Two of these plates, one above and one below, tie a drone's two front arm brackets to a pair of cross ribs. The same part must serve at both places.

Datum: the line through both arm pivots, on the centreline; x forward.
- Brackets, M4 threads at (x, ±y): (-33.2, 51.5), (-12.6, 76.1), (-4.1, 27.1), (16.5, 51.6).
- Rear rib, 12 mm thick, at x -52: M4 at y ±25 and ±36. Its legs run down past the lower plate. Their inner faces are at y ±44.5, with 2.2 mm root fillets.
- Front rib, 8 mm thick, at x 61: M4 at y ±36.
- Side plates: inner faces at y ±54.5, open for the brackets between x -39.5 and 27.5.

The plates lie against faces 45 mm apart. At full thrust the arms put 112 N m into the pair, which leaves through the rear rib. Outdoor use, 200 a year.

With 2.5 mm sheet, the plates' middles are 47.5 mm apart. The 112 N m becomes 112 / 0.0475 = 2.36 kN along each plate, one pulled and one pushed. Four screws at the rear rib share it at 590 N each. That bears 590 / (4 × 2.5) = 59 MPa on the hole edges, easy for 7075. A flat profile at this volume is laser work, then tumbling and anodising.

The rear end narrows to a tongue 84.4 mm wide, which passes between the rib's legs and clears their fillets by 0.1 mm. Elsewhere the edge stands 0.2 mm inside the side plates.

Ears follow the slanted brackets out to about 85 mm from the centreline, so all four screws of each bracket are covered. Two windows, 34 × 56 and 46 × 56 mm with 6 mm corners, take out metal between the load paths. The strip between them carries the inner bracket screws.

The model, in FreeCAD:

```python
"""Front yoke plate. Its tongue lies between the main rib's legs, on four M4 screws: 590 N each at full thrust."""

import math
import FreeCAD as App
import Part
from FreeCAD import Vector

CLEAR = {2.5: 2.9, 3: 3.4, 4: 4.5, 5: 5.5}
OPEN_ANGLE = 50  # from the long axis
PIVOT_Y = 102
AXIS_Y = 26
BLOCK_FRONT = -19
BLOCK_W = 48
BLOCK_SCREWS = [(x, AXIS_Y + y) for x in (-60, -28) for y in (-19, 19)]
SHEET = 2.5
INNER = 54.5
RIB_T = 8
RIB_SCREW_Y = 36
MAIN_RIB_T = 12
MAIN_RIB_LEG = 10
MAIN_RIB_CORNER = 2.2
MAIN_RIB_SCREW_Y = 25
YOKE_RIBS = (-52, 61)  # from the pivot, toward the end of the fuselage
FRONT_YOKE_WINDOWS = [(-28, 34, 56), (29, 46, 56)]


def sin(degrees):
    return math.sin(math.radians(degrees))


def cos(degrees):
    return math.cos(math.radians(degrees))


def outline(corners):
    """A closed outline with rounded corners (x, y, r), as a wire."""
    points = [Vector(x, y, 0) for x, y, r in corners]
    arcs = []
    for i, (x, y, r) in enumerate(corners):
        corner = points[i]
        before = (corner - points[i - 1]).normalize()
        after = (points[(i + 1) % len(points)] - corner).normalize()
        half_turn = before.getAngle(after) / 2
        back = r * math.tan(half_turn)
        inward = (after - before).normalize()
        middle = corner + inward * (r / math.cos(half_turn) - r)
        arcs.append((corner - before * back, middle, corner + after * back))
    edges = []
    for (start, middle, end), following in zip(arcs, arcs[1:] + arcs[:1]):
        edges.append(Part.Arc(start, middle, end).toShape())
        edges.append(Part.LineSegment(end, following[0]).toShape())
    return Part.Wire(edges)


def both_sides(half):
    """A half outline on +y, completed by its mirror image."""
    return half + [(c[0], -c[1], *c[2:]) for c in half[::-1]]


BLOCK_LOW, BLOCK_HIGH = AXIS_Y - BLOCK_W / 2, AXIS_Y + BLOCK_W / 2
YOKE_RIB_SCREWS = [(x, y) for x in YOKE_RIBS for y in (-RIB_SCREW_Y, RIB_SCREW_Y)]
INNER_RIB_SCREWS = [(YOKE_RIBS[0], -MAIN_RIB_SCREW_Y), (YOKE_RIBS[0], MAIN_RIB_SCREW_Y)]


def on_yoke(x, y):
    """Where a point of the hinge bracket lies on the yoke plate's +y side."""
    return x * cos(OPEN_ANGLE) + y * sin(OPEN_ANGLE), PIVOT_Y + x * sin(OPEN_ANGLE) - y * cos(OPEN_ANGLE)


def wedge_x(y):
    """Where the bracket's back flank crosses y; from the pivot."""
    return (y - PIVOT_Y) / math.tan(math.radians(OPEN_ANGLE)) + BLOCK_LOW / sin(OPEN_ANGLE)


YOKE_BLOCK_SCREWS = both_sides([on_yoke(*p) for p in BLOCK_SCREWS])
YOKE_EDGE = INNER - 0.2


def yoke_plate(back, windows, screws):
    """Back gives the corners at the end that lies on the rear rib."""
    nose = [(YOKE_RIBS[1] + RIB_T / 2, YOKE_EDGE, 2), (on_yoke(BLOCK_FRONT, BLOCK_HIGH)[0], YOKE_EDGE, 1)]
    ear = [(*on_yoke(BLOCK_FRONT, BLOCK_HIGH - 1.5), 1), (*on_yoke(BLOCK_FRONT, BLOCK_LOW), 2), (wedge_x(YOKE_EDGE), YOKE_EDGE, 1.5)]
    plate = Part.Face(outline(both_sides(nose + ear + back))).extrude(Vector(0, 0, SHEET))
    cuts = []
    for x, length, width in windows:
        window = outline(both_sides([(x + length / 2, width / 2, 6), (x - length / 2, width / 2, 6)]))
        window.translate(Vector(0, 0, -1))
        cuts.append(Part.Face(window).extrude(Vector(0, 0, SHEET + 2)))
    for x, y in YOKE_BLOCK_SCREWS + screws:
        cuts.append(Part.makeCylinder(CLEAR[4] / 2, SHEET + 2, Vector(x, y, -1)))
    return plate.cut(cuts)


step, tongue = YOKE_RIBS[0] + MAIN_RIB_T / 2 + 2, INNER - MAIN_RIB_LEG - MAIN_RIB_CORNER - 0.1

result = yoke_plate([(step, YOKE_EDGE, 1.5), (step, tongue, 2), (YOKE_RIBS[0] - MAIN_RIB_T / 2 - 1, tongue, 2)], FRONT_YOKE_WINDOWS, YOKE_RIB_SCREWS + INNER_RIB_SCREWS)
Part.show(result)
```
